Two of these carry a slide's tool plate and keep it from turning. Positions are from the shaft's front end.
- The plate holds the first 6 mm in a 12 mm H7 seat, with an M6 screw that enters 9.5 mm.
- Two PTFE-lined bushings, 12 mm bore, surround it at 10 to 25 and 67 to 82 with the slide closed. The shaft then moves 25.4 mm forward through them.
- A stop collar, 12 mm bore and 12.7 wide, clamps on from 111.4 and pulls with up to 206 N.
- Side load 47 N, acting 13 mm ahead of the front end.
- About 1 km of sliding a day in dry dust, no oil.
- For service the shaft is drawn out forwards through both bushings.
- 6,000 a year.

Worst bending comes at full stroke, when the middle of the front bushing is 42.9 mm from the shaft's end and 55.9 mm from the load: 47 x 55.9 / 170 = 15 MPa. Strength is therefore no issue; wear is. C45 is induction hardened, ground to 11.96 and hard chromed by 0.01 a side, which gives the bushings their running fit and a hard face against dust.

The shaft is one plain diameter from end to end, so it can be ground centreless and pulled out through the bushings. The length of 125.5 leaves 1.4 mm behind the collar. Both rims have 0.6 mm chamfers that lead into the bushings without cutting the lining.

An M6 thread 12 deep in a 15 mm drilling takes the plate's screw with 2.5 mm to spare.

CAD program (CadQuery, mm):

```python
"""Guide shaft."""

import math
import cadquery as cq

EDGE = 0.3  # edge break and small lead-in
M6 = (6, 1, 5)
DRILL_POINT = 140
SHAFT_D = 12
SHAFT_PLAY = 0.04  # as ground; 0.01 of hard chrome a side brings the shaft to the bushings' f7
SHAFT_L = 125.5
SHAFT_CHAMFER = 0.6
SHAFT_THREAD = 12
SHAFT_DRILL = 15


def point_length(d, angle=DRILL_POINT):
    """Length of a drill's point."""
    return d / 2 / math.tan(math.radians(angle / 2))


def tapped(thread, length, depth, mouth=EDGE):
    """A blind tapped hole, its thread plain at the major diameter."""
    major, _, drill = thread
    return (
        cq.Workplane("XZ")
        .polyline([
            (0, 0),
            (major / 2 + mouth, 0),
            (major / 2, mouth),
            (major / 2, length),
            (drill / 2, length),
            (drill / 2, depth),
            (0, depth + point_length(drill)),
        ])
        .close()
        .revolve(360, (0, 0, 0), (0, 1, 0))
    )


screw_hole = tapped(M6, SHAFT_THREAD, SHAFT_DRILL)
shaft = (
    cq.Workplane("XY")
    .circle((SHAFT_D - SHAFT_PLAY) / 2)
    .extrude(SHAFT_L)
    .edges("%CIRCLE")
    .chamfer(SHAFT_CHAMFER)
    .cut(screw_hole)
)

result = shaft
```
